This gear wheel is the second reduction of a servo, 49:13, and sits over an obstacle. Heights are from the servo's base, the rest from the wheel's axis, in mm.

It is driven by a steel pinion of 13 teeth, module 0.3, shift +0.5, 9.3 away, with full teeth from z26.1 to z28.5. The push is 22 N at stall and the wheel runs at 840 rpm. It turns a pressed-in pinion of 12 teeth, module 0.3, shift +0.5, whose lower teeth are turned down to ø3.9 from z29.55 to a shoulder at z33.

A fixed post ø4 stands on the axis up to z29.5, on a surface at z26.3. The surrounding wall is ø16. A ø6.4 pinion turns 9.3 away above z28.85, and a wheel passes over at z33.4. Greased, no water. Make it for 10,000 servos a year, one in each.

The driven teeth lie low and the pinion high, with a post between, so the shape is a wheel with a tall hub.

At 22 N brass still serves; I estimate 690 MPa on the flanks, to be tested. It is turned, broached and hobbed. The 49 teeth have a shift of −0.5 to keep the 9.3 mm centres, which makes ø15.0 over the tips and 0.5 mm of room to the wall. They are 2 mm wide, z 26.5 to 28.5, inside the driving pinion's full teeth.

The ø6.5 hub rises to the pinion's shoulder at z 33 and stays clear of both neighbours. A ø4.5 counterbore up to z 29.8 clears the post by 0.25 a side and leaves 1 mm of hub wall. Above it, 3.2 mm of toothed hole, 0.04 tight, grips the pinion. The underside is also dished, 1 mm deep.

CAD program (CadQuery, mm):

```python
"""Second wheel. Counterbored from below to pass over the fixed post on its axis, and dished round that."""

from math import acos, cos, pi, radians, sin, tan
import cadquery as cq

WHEEL_2 = (0.3, 49, -0.5)
PINION_2 = (0.3, 12, 0.5)
PRESSURE_ANGLE, BACKLASH = 20, 0.015  # backlash off each gear's teeth


def tip_d(gear):
    module, teeth, shift = gear
    return module * (teeth + 2 + 2 * shift)


def root_d(gear):
    return tip_d(gear) - 4.5 * gear[0]


Z_WHEEL_2 = (26.5, 28.5)
Z_HUB_2 = 33
HUB_D, GEAR_EDGE, BORE_EDGE = 6.5, 0.15, 0.1
POST_ROOM_D, Z_POST_ROOM, DISH_D, DISH_DEPTH = 4.5, 29.8, 11.5, 1  # in the underside of the second wheel
STUB_2 = (3.9, 3.4)
STUB_GRIP = 0.04


def level(z):
    return cq.Workplane("XY", origin=(0, 0, z))


def polar(r, angle):
    return r * cos(angle), r * sin(angle)


def gear_outline(gear, z):
    """Involute spur teeth, the first on +X."""
    module, teeth, shift = gear
    alpha = radians(PRESSURE_ANGLE)
    pitch_r, tip_r = module * teeth / 2, tip_d(gear) / 2
    base_r, root_r = pitch_r * cos(alpha), root_d(gear) / 2
    thickness = module * (pi / 2 + 2 * shift * tan(alpha)) - BACKLASH

    def half_angle(r):
        roll = acos(min(base_r / r, 1))
        return thickness / (2 * pitch_r) + tan(alpha) - alpha - tan(roll) + roll

    start_r = max(root_r, base_r)
    mid_r = (start_r + tip_r) / 2
    step = 2 * pi / teeth
    outline = level(z).moveTo(*polar(root_r, -half_angle(root_r)))
    for k in range(teeth):
        at = k * step
        if start_r > root_r:
            outline = outline.lineTo(*polar(start_r, at - half_angle(start_r)))
        outline = (
            outline
            .threePointArc(polar(mid_r, at - half_angle(mid_r)), polar(tip_r, at - half_angle(tip_r)))
            .threePointArc(polar(tip_r, at), polar(tip_r, at + half_angle(tip_r)))
            .threePointArc(polar(mid_r, at + half_angle(mid_r)), polar(start_r, at + half_angle(start_r)))
        )
        if start_r > root_r:
            outline = outline.lineTo(*polar(root_r, at + half_angle(root_r)))
        outline = outline.threePointArc(
            polar(root_r, at + step / 2), polar(root_r, at + step - half_angle(root_r))
        )
    return outline.close()


def toothed_hole(pinion, stub, z, depth):
    """The hole in a wheel that takes the turned-down teeth of its pinion."""
    return (
        gear_outline(pinion, z).extrude(depth)
        .intersect(level(z).circle((stub[0] - STUB_GRIP) / 2).extrude(depth))
        .union(level(z).circle(stub[1] / 2).extrude(depth))
    )


hub = (
    level(Z_WHEEL_2[1])
    .circle(HUB_D / 2)
    .extrude(Z_HUB_2 - Z_WHEEL_2[1])
    .faces(">Z").edges()
    .chamfer(GEAR_EDGE)
)

# The pinion enters through the hub
mouth_r = STUB_2[0] / 2 + BORE_EDGE / 2
mouth = cq.Solid.makeCone(0, mouth_r, mouth_r, pnt=cq.Vector(0, 0, Z_HUB_2 - mouth_r))

result = (
    gear_outline(WHEEL_2, Z_WHEEL_2[0])
    .extrude(Z_WHEEL_2[1] - Z_WHEEL_2[0])
    .union(hub)
    .cut(cq.Workplane(obj=mouth))
    .cut(toothed_hole(PINION_2, STUB_2, Z_WHEEL_2[0], Z_HUB_2 - Z_WHEEL_2[0]))
    .cut(level(Z_WHEEL_2[0]).circle(DISH_D / 2).extrude(DISH_DEPTH))
    .cut(level(Z_WHEEL_2[0]).circle(POST_ROOM_D / 2).extrude(Z_POST_ROOM - Z_WHEEL_2[0]))
)
```
